Six a year: the fixed body of a wheel's drive, which joins the gear's output bearing to the suspension leg.

Distances run from the output face toward the leg.
- Output bearing: 80 mm outside, from 12 to 25. A seal cover with a 79.96 spigot closes it, 96 across, with eight M3 screws on an 88 circle. The spigot presses on the bearing's outer ring at 12; the cover's rim ends at 10.8 and must stay 0.2 clear of the part, a gap that liquid gasket fills.
- Gear cup, turning: 63.1 across.
- Gear ring: 85 outside, 50.8 to 60.8, with motor parts of the same size up to 70, all held by twelve M4 screws on a 75 circle.
- Leg, behind a 4 mm lid: the lid meets the part at 108, and its 85.96 mm spigot enters by 2.5. Four M6 screws at ±32 and ±43.5 mm hold both.

The wheel's hub turns round the part with a 98 mm bore, up to 59. Beyond that, 150 mm is free. Loads: 176 N·m of drive torque, 1.2 kN at the wheel's middle, 46 mm inboard of the output face. Sand and water outside.

The hub's bore leaves room for a 96 mm tube, and the 80 mm bearing has to fit inside it. That leaves 8 mm of wall, and the cover's M3 threads run down its middle with 2.5 mm on each side. The part is turned from 6061-T6 in two set-ups, one from each end, because bearing and gear ring go in from opposite ends. The second is set true to the first, since the gear needs both seats on one axis.

Between the seats a 66 mm bore clears the gear cup by about 1.5 mm and leaves a ledge, tapped for the twelve M4 screws. From about 68 mm on the bore opens to 86 mm, which takes the lid's spigot with 0.04 mm of play.

At the leg a flange 122 across and 8 thick takes the four M6 screws. They sit 54 mm from the axis, so peak torque asks 176 / (4 × 0.054) = 815 N each, which clamping friction holds.

The part in build123d (millimetres):

```python
"""Wheel housing."""

import math
from types import SimpleNamespace
from build123d import *

UP = (0, 0, 1)
DOWN = (0, 0, -1)
SIDES = (1, -1)
PITCH = {2: 0.4, 3: 0.5, 4: 0.7, 5: 0.8, 6: 1.0, 8: 1.25}  # metric coarse threads
CLEAR = {2: 2.4, 3: 3.4, 4: 4.5, 5: 5.5, 6: 6.6, 8: 9.0}  # ISO 273 clearance holes
LEAD_IN = 0.5
PLAY = 0.04
HUB_FACE = 46  # the drive's output face, outboard of the wheel's middle
LEG_PAD = -66
FOOT_SCREWS = [(a * 32, b * 43.5) for a in SIDES for b in SIDES]
PILOT = 2  # how far an output flange enters the piece that it drives
FLANGE_L = 12
COVER_Z = 3
COVER_T = 8
DISC_T = 4
STACK = 14
END_TURN = 4.5
BALL = (12, 21, 5)
BALL_FLOAT = 1
BOARD_HOLE = (0, -25)
SPACER_T = 5
PLATE_T = 5
LID_T = 4
HUB_SPACER = (BALL[0] + 2.5, 2)


def cartridge(**sizes):
    """The sizes of one drive, with the heights at which its parts stack."""
    g = SimpleNamespace(**sizes)
    g.race_top = FLANGE_L + g.race_w
    g.disc_z = g.race_top - g.disc_spigot
    g.cup_z = g.race_top + DISC_T
    g.reader_z = g.race_top + 3
    g.ring_z = g.cup_z + g.gear_l - g.ring_w - g.hub_up
    g.plate_z = g.ring_z + g.ring_w
    g.hub_z = g.plate_z + g.hub_up
    g.can_z = g.plate_z + PLATE_T
    g.ball_z = g.hub_z + HUB_SPACER[1]
    g.rotor_z = g.ball_z + BALL[2] + 2
    g.stack_z = g.rotor_z + 2
    g.roof_z = g.stack_z + STACK + END_TURN + 1.5
    g.top_z = g.roof_z + BALL[2] + BALL_FLOAT + 2
    g.tail_z = g.top_z + g.brake_l
    g.board_z = g.tail_z + SPACER_T
    g.cup_t = 0.012 * g.teeth_d
    g.boss_t = 7 * g.cup_t
    g.ledge = round(g.teeth_d + 2.5)
    g.side_leads = g.can / 2 < -BOARD_HOLE[1]  # the brake covers a small can's end, so the phase leads leave through its wall
    return g


LARGE = cartridge(prefix="", od=96, flange=60, seal=72, bore=50, race=80, race_w=13, cover_pcd=88, cover_n=8, out_m=5, out_pcd=40, out_n=8, out_depth=11, disc_spigot=3,
                  ring_d=85, ring_w=10, ring_pcd=75, ring_n=12, m=4, teeth_d=63.5, boss=40, pilot=20, cup_pcd=30, cup_n=8, cup_m=6, gear_l=37, hub=25.1, hub_up=5.2,
                  shaft=11, key=4, key_h=1.8, stator=60, gap_d=43, rotor_bore=33, can=66, brake_l=28, ratio=160, cup_screw=25, ring_screw=25, brake_screw=30)
WHEEL_END, WHEEL_FLANGE = HUB_FACE - LEG_PAD - LID_T, 122
HOLES = []  # hole table of what has been built, from which the shop's programs drill


def sin(a):
    return math.sin(math.radians(a))


def cos(a):
    return math.cos(math.radians(a))


def ring_of(pcd, n, z, start=0):
    return [(pcd / 2 * cos(start + 360 * k / n), pcd / 2 * sin(start + 360 * k / n), z) for k in range(n)]


def at_z(points, z):
    return [(x, y, z) for x, y in points]


def outline(points, plane=Plane.XY):
    """A closed outline; a third number rounds that corner."""
    with BuildSketch(plane) as sketch:
        with BuildLine():
            Polyline(*[p[:2] for p in points], close=True)
        make_face()
        for p in points:
            if len(p) > 2:
                fillet(sketch.vertices().sort_by_distance((*p[:2], 0))[0], p[2])
    return sketch.sketch


def half_section(points):
    """The section of a turned piece from (diameter, z); a third number chamfers that corner."""
    corners, cut = [Vector(p[0] / 2, p[1]) for p in points], []
    for k, (p, here) in enumerate(zip(points, corners)):
        ends = (corners[k - 1], corners[(k + 1) % len(corners)])
        cut += [here + (end - here).normalized() * p[2] for end in ends] if len(p) > 2 else [here]
    return outline([(v.X, v.Y) for v in cut], Plane.XZ)


def sink(points, way, steps, **hole):
    """Takes a round form, given as (diameter, depth) steps, out of the part at each point."""
    edge = [(0, 0), *[(d / 2, z) for d, z in steps]]
    form = Solid.revolve(Face(Wire.make_polygon([(r, 0, z) for r, z in edge])), 360, Axis.Z)
    add([form.moved(Plane(p, z_dir=way).location) for p in points], mode=Mode.SUBTRACT)
    HOLES.extend(dict(at=tuple(p), way=tuple(way), **hole) for p in points)


def drill(points, way, d, depth, countersink=0, counterbore=None, blind=False):
    mouth = [(d, 0)]
    if countersink:
        mouth = [(countersink, 0), (d, (countersink - d) / 2)]
    if counterbore:
        mouth = [(counterbore[0], 0), counterbore, (d, counterbore[1])]
    sink(points, way, [*mouth, (d, depth), (0, depth + 0.3 * d * blind)], d=d, depth=depth, countersink=countersink, counterbore=counterbore, blind=blind)


def clear(points, way, m, depth, flush=False, counterbore=None):
    """Clearance holes for screws of size m; flush: countersunk for ISO 10642."""
    drill(points, way, CLEAR[m], depth, round(2.24 * m + 0.05, 2) * flush, counterbore)


def tap(points, way, m, depth, through=False):
    core, floor = round(m - PITCH[m] + 0.01, 1), depth + 2.5 * PITCH[m]
    tip = [(0, depth)] if through else [(core, depth), (core, floor), (0, floor + 0.3 * core)]
    sink(points, way, [(m, 0), (m, depth), *tip], d=core, depth=depth if through else floor, tap=m, thread=depth, blind=not through)


def ring_holes(g, z):
    return ring_of(g.ring_pcd, g.ring_n, z)


def cover_holes(g, z):
    return ring_of(g.cover_pcd, g.cover_n, z, 180 / g.cover_n)


def housing_bore(g):
    """Seat of the circular spline, room for the cup and seat of the output bearing, from the motor's side."""
    relief, mouth = g.race - 8, COVER_Z + COVER_T
    return [(g.ring_d, g.ring_z), (g.ledge, g.ring_z), (g.ledge, g.race_top + 1), (relief, g.race_top + 1), (relief, g.race_top), (g.race, g.race_top), (g.race, mouth, LEAD_IN)]


def housing_threads(g):
    tap(ring_holes(g, g.ring_z), DOWN, g.m, 2.25 * g.m)
    tap(cover_holes(g, COVER_Z + COVER_T), UP, 3, 8.5)


def flanged_housing(g, end, flange, thick, seams=(), pilot=0):
    mouth, wide, bore = COVER_Z + COVER_T, g.can_z + 2, g.ring_d + 1
    grooves = [p for z in seams for p in ((g.od, z), (g.od - 0.8, z), (g.od - 0.8, z + 1.1), (g.od, z + 1.1))]
    spigot = [(pilot - PLAY, end), (pilot - PLAY, end + PILOT, LEAD_IN), (bore, end + PILOT)] if pilot else [(bore, end, 1)]
    return half_section([(g.od, mouth, LEAD_IN), *grooves, (g.od, end - thick), (flange, end - thick, LEAD_IN), (flange, end, LEAD_IN), *spigot, (bore, wide + 1), (g.ring_d, wide), *housing_bore(g)])


with BuildPart() as housing:
    revolve(flanged_housing(LARGE, WHEEL_END, WHEEL_FLANGE, 8), Axis.Z)
    housing_threads(LARGE)
    clear(at_z(FOOT_SCREWS, WHEEL_END), DOWN, 6, 8)

result = housing.part
```
